- Joins two M4 bolts at right angles in a toy robot, as a frame corner or as a two-way shoulder or elbow. Ten per robot, 500,000 a year.
- Datum: the outside corner where its two faces meet.
- The second face's bolt is 7.5 mm from the corner.
- The first face's bolt is 7.5, 7.6, 8.8 or 9.0 mm from the corner, depending on the place. It is 9.0 mm at shoulders and elbows. At the one place with 8.8 mm the second face takes no bolt: its outside keeps the neck brake's clip from turning.
- At the shoulders, a 0.8 mm strip with a round end of 5.9 mm radius lies inside the first face, with its nut beyond it. At the elbows the nut lies straight on that face. The second face's nut also sits inside. Nuts are 7 mm across flats and 2 mm thick, and a child's flat spanner must reach both.
- A stretched arm loads it with 62 N mm. The joints slip at 70 to 155 N mm.

Four different bolt distances on one face call for a slot. Its end centres lie 6 and 9 mm from the corner and it is 4.3 mm wide, so one piece serves every place. The other face has a plain 4.3 mm hole, which centres a pivot.

With the slot's bolt at 9 mm, the nuts stand 9 − 4.0 − 2.8 = 2.2 mm apart: half the first nut's width over corners, then the sheet and thickness of the second. At 6 mm they would overlap in plan. The strip inside clears the upright face by 9 − 0.8 − 5.9 = 2.3 mm.

Half a million a year means stamping from coil. HC340LA steel, 0.8 mm thick, bends to an inside radius of one thickness. It springs back more than soft DC01, so the die bends it further over. Both legs are 11.8 mm wide with round ends.

Across the slot it yields at 7.5 × 0.8²/6 × 340 = 272 N mm. DC01 would yield there at 7.5 × 0.8²/6 × 200 = 160 N mm. That is ample for the arm's 62, but only just above the stiffest joint's 155, and posing an arm from the elbow can exceed it. The elbow is 50.8 mm from the shoulder's second bolt, so the stiffest joint slips there at a push of 155/50.8 = 3.05 N. The same push along that bolt, on a hanging arm, turns no joint and bends the slotted face with 3.05 × (50.8 + 7.5) = 178 N mm, 11% more than DC01 bears. HC340LA bears 53% more than those 178 N mm: along that bolt, only a push above 272/(50.8 + 7.5) = 4.7 N bends it for good.

The part in CadQuery (millimetres):

```python
"""Angle bracket. The slotted leg lies along X, the leg with the round hole stands up."""

import cadquery as cq

SHEET = 0.8  # HC340LA steel: posing an arm can bend softer DC01
WIDTH = 11.8
HOLE = 4.3  # clears M4 after coating
BEND_R = 0.8
TAB_HOLE = 7.5  # from the outside of a bend to the hole in its tab
TAB = TAB_HOLE + WIDTH / 2
SLOT_IN, SLOT_OUT = 6, 9  # the centres of an angle bracket's slot, from its corner


def bent_section(length, height):
    """The section of bent sheet in the XZ plane, with the outside of its corner at the origin."""
    bend = BEND_R + SHEET
    return (
        cq.Workplane("XZ")
        .moveTo(length, 0)
        .lineTo(bend, 0)
        .radiusArc((0, bend), bend)
        .lineTo(0, height)
        .lineTo(SHEET, height)
        .lineTo(SHEET, bend)
        .tangentArcPoint((bend, SHEET), relative=False)
        .lineTo(length, SHEET)
        .close()
    ) if False else (
        cq.Workplane("XZ")
        .moveTo(length, 0)
        .lineTo(bend, 0)
        .tangentArcPoint((0, bend), relative=False)
        .lineTo(0, height)
        .lineTo(SHEET, height)
        .lineTo(SHEET, bend)
        .tangentArcPoint((bend, SHEET), relative=False)
        .lineTo(length, SHEET)
        .close()
    )


def tab_outline():
    """A round-ended tab with its hole, seen along X."""
    return (
        cq.Workplane("YZ")
        .slot2D(2 * TAB, WIDTH, 90)
        .moveTo(0, TAB_HOLE)
        .circle(HOLE / 2)
    )


leg = SLOT_OUT + WIDTH / 2
slotted_leg = (
    cq.Workplane("XY")
    .slot2D(2 * leg, WIDTH)
    .moveTo((SLOT_IN + SLOT_OUT) / 2, 0)
    .slot2D(SLOT_OUT - SLOT_IN + HOLE, HOLE)
    .extrude(TAB)
)
bracket = (
    bent_section(leg + 1, TAB + 1)
    .extrude(WIDTH / 2, both=True)
    .intersect(tab_outline().extrude(leg, both=True))
    .intersect(slotted_leg)
)

result = bracket
```
